- Bridges an open seam in a robot's wrist, through which a spanner tightens the connection screws. It must go on last and come off first, with the joint assembled.
- Datum: the turning flange's shoulder, z = 0.
- The flange has a lip 75 across up to z 0.6, then a rim 73 across up to z 2.
- The housing's fixed neck is also 73 across, from z 6.5 to a shoulder at z 8.5.
- A stretched rubber ring will press on the outside.
- The rim turns at up to 180 degrees a second, a full turn each way, and must not drag. Dust and splashes stay out.
- Four seams per robot, one of which stands still; 200 a year.

One edge of this ring rests on a still neck while the other rubs on a turning rim, dry, at about 0.11 m/s. PTFE does that with little drag and needs no grease. I turn it, bore and outside, from thick-walled tube and part it off: tube with a wall of 0.8 isn't stocked at this bore, and a saw wouldn't keep the length true to the 0.2 that is free at the lip.

The bore is 73, like both seats. The ring runs from z 0.8 to 8.5: it sits on 2 mm of the neck and slides on 1.2 mm of the rim. The 0.2 left before the flange's lip keeps its end face from rubbing.

At 0.8 mm the wall is thin enough for the rubber ring to press it round, and its outside of 74.6 stays just below the 75 lip, which hides the edge.

A closed ring couldn't pass the joint. After parting off it is slit on the slant with a knife, springs over the neck, and the slanted ends lie against each other without an open gap.

The model, in CadQuery:

```python
"""Small slide ring."""

import cadquery as cq

SEAM_Z = 8.5
SLIDE_RING_Z = 0.8

neck_r = 36.5
slide_t = 0.8

result = (
    cq.Workplane("XY", origin=(0, 0, SLIDE_RING_Z))
    .circle(neck_r + slide_t)
    .circle(neck_r)
    .extrude(SEAM_Z - SLIDE_RING_Z)
)
```
